- Common +40 V contact under the pressure rubber on the wrist half of a hand's palm.
- x runs toward the fingers; angles t count from the palm side (y) toward the thumb (z).
- Wood: a 16.5 mm radius circle at x = 2. At x = 42 its tangent distance is the eighth root of the summed eighth powers of (y cos t + z sin t + r), negatives as zero, for lobes (y, z, r) = (-4, 17, 9.5), (1, -23, 10), (0, -3, 13), (6.5, -1, 13), (11, 17.5, 14.3). Straight lines join points with equal t.
- The wood begins at x = 8.
- The rubber's underside is 0.1 mm above the wood.
- A foam frame lies on top: outside x = 8.1 to 41.9, window 8.9 to 41.1. At the seam, t = -30°, it leaves 7.4 mm open, its window 9 mm. A slit 0.15 mm wide through one bar beside the seam lets the air in and out. The transistor film covers frame, slit and seam.
- No live edge may be exposed.
- Ten a year, indoors.

Rubber has to touch metal over the whole window, and the wood side needs insulation. Copper-clad PET film, 0.1 mm thick with the copper outward, does both and fills the height given.

The wood is made of straight lines between points that face the same way, so a flat sheet wraps it without stretching. I cut the blank on the UV laser, which suits the copper, and lay it warm round a form of the palm. It then keeps its curve and doesn't pull at its adhesive.

It runs from x = 8.3 to 41.7 and leaves 7.8 mm open at the seam. Every edge is then 0.2 mm inside the foam frame's outer edge, so the foam covers the live copper, and 0.6 mm of electrode still lies under each bar of the frame. Only the slit leaves 0.15 mm of edge bare, and there the transistor film over the seam keeps fingers off it. The electrode stops short of the heel at x = 8, since a cell beyond it would have no wood to be pressed against.

The model, in FreeCAD:

```python
"""Rear band electrode."""

import math
import FreeCAD as App
import Part
from FreeCAD import Vector

# copper-clad film, copper outward: the common electrode at +40 V; the frame covers its edges, except at the vent's slit
THICKNESS, TOP, MARGIN, SEAM = 0.1, 0.1, 0.3, 7.8
BLEND = 8
WRIST_X, SEAM_X = 2, 42  # edge of the skin, seam of the bands
HEEL_X = 8  # the heel's face
WRIST_LOBES = ((0, 0, 16.5),)
SEAM_LOBES = ((-4, 17, 9.5), (1, -23, 10), (0, -3, 13), (6.5, -1, 13))
THUMB_LOBE = (11, 17.5, 14.3)
REAR = ((WRIST_X, WRIST_LOBES), (SEAM_X, (*SEAM_LOBES, THUMB_LOBE)))
BAND_SEAM = -30  # the seam faces so many degrees from the palm side


def toward(degrees):
    """The way out from the x axis, counted from the palm side toward the thumb."""
    return Vector(0, math.cos(math.radians(degrees)), math.sin(math.radians(degrees)))


def outline_point(lobes, turn):
    """The point (y, z) of a blended outline at which it faces that way."""
    cos, sin = math.cos(math.radians(turn)), math.sin(math.radians(turn))
    reach = [max(y * cos + z * sin + r, 0) for y, z, r in lobes]
    blended = sum(w**BLEND for w in reach) ** (1 / BLEND)
    shares = [(w / blended) ** (BLEND - 1) for w in reach]
    return (
        sum(s * (y + r * cos) for s, (y, z, r) in zip(shares, lobes)),
        sum(s * (z + r * sin) for s, (y, z, r) in zip(shares, lobes)),
    )


def ruling(zone, turn, lift=0):
    """The straight line of a band that faces that way, lift over the wood: a point, and its step for each mm of x."""
    (x0, lobes0), (x1, lobes1) = zone
    start, way = Vector(x0, *outline_point(lobes0, turn)), toward(turn)
    step = (Vector(x1, *outline_point(lobes1, turn)) - start) * (1 / (x1 - x0))
    normal = way - Vector(step.dot(way), 0, 0)
    normal.normalize()
    return start + normal * lift, step


def on_palm(zone, turn, x, lift=0):
    start, step = ruling(zone, turn, lift)
    return start + step * (x - start.x)


def girth(zone, x):
    """The way round the palm at x, from the bands' seam: turns, and the length run up to each."""
    turns = [BAND_SEAM + k / 2 for k in range(721)]
    share = (x - zone[0][0]) / (zone[1][0] - zone[0][0])
    points = [
        [a + (b - a) * share for a, b in zip(outline_point(zone[0][1], turn), outline_point(zone[1][1], turn))]
        for turn in turns
    ]
    run = [0]
    for a, b in zip(points, points[1:]):
        run.append(run[-1] + math.dist(a, b))
    return turns, run


def turn_at(turns, run, share):
    """The way that the palm faces at that share of its girth."""
    length = share * run[-1]
    i = next(k for k in range(len(run) - 1) if run[k + 1] > length)
    return turns[i] + (turns[i + 1] - turns[i]) * (length - run[i]) / (run[i + 1] - run[i])


def stations(start, end, count=6):
    return [start + (end - start) * k / count for k in range(count + 1)]


def round_palm(zone, x, lift, turns):
    """A curve round the palm at x, lift over the wood, through the points that face those ways."""
    curve = Part.BSplineCurve()
    curve.interpolate(
        Points=[on_palm(zone, turn, x, lift) for turn in turns],
        Parameters=[float(k) for k in range(len(turns))],
    )
    return curve.toShape()


def band_section(zone, x):
    """The sheet's section at x."""
    turns, run = girth(zone, x)
    margin = SEAM / 2 / run[-1]
    shares = stations(margin, 1 - margin, 8)
    spans = [[turn_at(turns, run, share) for share in stations(a, b, 12)] for a, b in zip(shares, shares[1:])]
    inside = [round_palm(zone, x, TOP - THICKNESS, span) for span in spans]
    outside = [round_palm(zone, x, TOP, span) for span in spans]
    first, last = spans[0][0], spans[-1][-1]
    start = Part.makeLine(on_palm(zone, first, x, TOP - THICKNESS), on_palm(zone, first, x, TOP))
    end = Part.makeLine(on_palm(zone, last, x, TOP), on_palm(zone, last, x, TOP - THICKNESS))
    return Part.Wire([start, *outside, end, *inside[::-1]])


sections = [band_section(REAR, x) for x in stations(HEEL_X + MARGIN, SEAM_X - MARGIN, 12)]
result = Part.makeLoft(sections, True, False, False, 8)
Part.show(result)
```
